The cap joins a drone motor's magnet ring to its shaft and propeller, and must draw cooling air up past the coils, turning either way at 4,440 rpm. Heights run from the steel ring's top edge; the ring is 92 mm outside, 88.6 mm in the bore. Below it, 42 evenly spaced magnets, 5 mm wide, end at -2.3 with their inner faces on 84.6 mm. The upper bearing's inner ring, 19.2 mm across, ends at 3.7, as does a fixed tube of 33 mm. The 15.04 mm shaft has a 17 mm head with its underside at 13; the propeller seats at 15.3 with four M4 on a 23 mm circle. A shield, bore 32.3 mm, lies at 10.2 on six M2 screws on a 66 mm circle. Torque is 5.7 N m, lift 160 N, frost -20 °C; 15,000 a year.

Concentricity rules this part, so it is turned from 6061-T6 with spigot and shaft bore in one chucking, then milled.

- Spigot: 88.68 mm, 0.08 mm over the ring's bore. Frost takes 0.041 mm of that; heat tightens it.
- Comb: 42 gaps, 5.2 mm wide and 2 mm deep, space the magnets and let their ends drive the cap.
- Spokes: six, 4 mm wide and 6.5 mm high, serve as fan vanes. They are straight, so direction doesn't matter. Air leaves through a 3.3 mm gap under the shield. Each carries 5.7/0.0423/6 = 22 N at the rim; over 26 mm that bends it to about 34 MPa at the hub.
- Hub: 32 mm across, with the propeller's threads and a 17.2 mm counterbore for the shaft's head. Lift goes straight into the shaft and not through the spokes.
- Underside: a 1 mm relief clears the fixed tube and leaves an 18.5 mm shoulder for the inner ring.

The model, in CadQuery:

```python
"""Rotor cap."""

from math import cos, radians, sin
import cadquery as cq

LEAD_IN = 0.4
SHRINK_FIT = 0.08  # interference of the rotor ring, which goes on warm
HEIGHT = 84.6
HOUSING_H = 22
BARREL_D = 39
HALF_H = HOUSING_H / 2
BARREL_R = BARREL_D / 2
MOTOR_D, MOTOR_H = 92, 43
RIB_H, GROOVE_W, GROOVE_DEPTH = 1.5, 1.2, 0.8
BAND_H = 3 * RIB_H + 2 * GROOVE_W
INLET_H, RUNNING_GAP, RING_H = 1.6, 1, 22.3
POLES = 42
SHAFT_D = 15
MAGNET_T = 2
RING_T = 1.7
BEARING_W = 7
LOWER_BEARING_Z = 4.5
BEARING_SPAN = 24
SPACER_D = 18.5
RELIEF_D = 35
RELIEF_H = 1
HUB_D = 32
PROP_PCD = 23
PROP_PLATE_T = 3
HEAD_D = 17
HEAD_SEAT = 2.3
CAP_SPIGOT_H, COMB_H, COMB_GAP, VANES, VANE_W, VANE_D, VANE_FILLET = 2.3, 2, 5.2, 6, 4, 80, 4.2
SHIELD_T = 1
SHIELD_PCD = 66
MOTOR_R = MOTOR_D / 2
RING_Z = INLET_H + BAND_H + RUNNING_GAP
RING_BORE = MOTOR_D - 2 * RING_T
MAGNET_BORE = RING_BORE - 2 * MAGNET_T
UPPER_BEARING_Z = LOWER_BEARING_Z + BEARING_SPAN
TUBE_H = UPPER_BEARING_Z + BEARING_W
ARM_Z = BARREL_R
DECK_Z = ARM_Z + HALF_H
CAP_Z = DECK_Z + RING_Z + RING_H
SHIELD_Z = DECK_Z + MOTOR_H - SHIELD_T
PROP_Z = HEIGHT - 4 - PROP_PLATE_T  # under the plate and its M4 heads
CAP_CEILING = DECK_Z + TUBE_H - CAP_Z
VANE_TOP, HUB_TOP = SHIELD_Z - CAP_Z, PROP_Z - CAP_Z


def polar(r, angle):
    return r * cos(radians(angle)), r * sin(radians(angle))


def bolt_circle(pcd, count=4, start=45):
    return [polar(pcd / 2, start + k * 360 / count) for k in range(count)]


def grooved_band(z):
    """The outside of a band with two grooves, upward from z."""
    outline = [(MOTOR_R, z)]
    for k in range(2):
        low = z + RIB_H + k * (RIB_H + GROOVE_W)
        outline += [(MOTOR_R, low), (MOTOR_R - GROOVE_DEPTH, low), (MOTOR_R - GROOVE_DEPTH, low + GROOVE_W), (MOTOR_R, low + GROOVE_W)]
    return outline + [(MOTOR_R, z + BAND_H)]


def cap_windows():
    height = VANE_TOP - CAP_CEILING
    ceiling = cq.Workplane("XY", origin=(0, 0, CAP_CEILING))
    spokes = ceiling.polarArray((MOTOR_R + HUB_D / 2) / 2, 0, 360, VANES).rect(MOTOR_R, VANE_W).extrude(height)
    return (
        ceiling.circle(MAGNET_BORE / 2).circle(HUB_D / 2).extrude(height)
        .cut(spokes)
        .edges("|Z").fillet(VANE_FILLET)
    )


spigot, lip, bore, foot = (RING_BORE + SHRINK_FIT) / 2, MAGNET_BORE / 2, SHAFT_D / 2, -CAP_SPIGOT_H - COMB_H
cap = (
    cq.Workplane("XZ")
    .polyline([
        (lip, foot), (spigot - LEAD_IN, foot), (spigot, foot + LEAD_IN), (spigot, 0), *grooved_band(0),
        (VANE_D / 2, BAND_H), (VANE_D / 2, VANE_TOP), (HUB_D / 2, VANE_TOP), (HUB_D / 2, HUB_TOP - LEAD_IN), (HUB_D / 2 - LEAD_IN, HUB_TOP),
        (HEAD_D / 2 + 0.1, HUB_TOP), (HEAD_D / 2 + 0.1, HUB_TOP - HEAD_SEAT), (bore + LEAD_IN, HUB_TOP - HEAD_SEAT), (bore, HUB_TOP - HEAD_SEAT - LEAD_IN),
        (bore, CAP_CEILING), (lip, CAP_CEILING)])
    .close()
    .revolve(360, (0, 0, 0), (0, 1, 0))
)
# six spokes, which are the vanes of the cooling fan
cap = cap.cut(cap_windows())
# relief over the bearing tube, which leaves a shoulder for the inner ring
ceiling = cq.Workplane("XY", origin=(0, 0, CAP_CEILING))
cap = cap.cut(ceiling.circle(RELIEF_D / 2).circle(SPACER_D / 2).extrude(RELIEF_H))
# comb that spaces the magnets and seats their ends
cap = cap.cut(
    cq.Workplane("XY", origin=(0, 0, foot))
    .polarArray(lip + 1, 0, 360, POLES)
    .rect(5, COMB_GAP)
    .extrude(COMB_H)
)
cap = cap.cut(ceiling.pushPoints(bolt_circle(PROP_PCD)).circle(4 / 2).extrude(HUB_TOP - CAP_CEILING))
cap = cap.cut(ceiling.pushPoints(bolt_circle(SHIELD_PCD, VANES, 0)).circle(2 / 2).extrude(VANE_TOP - CAP_CEILING))

result = cap
```
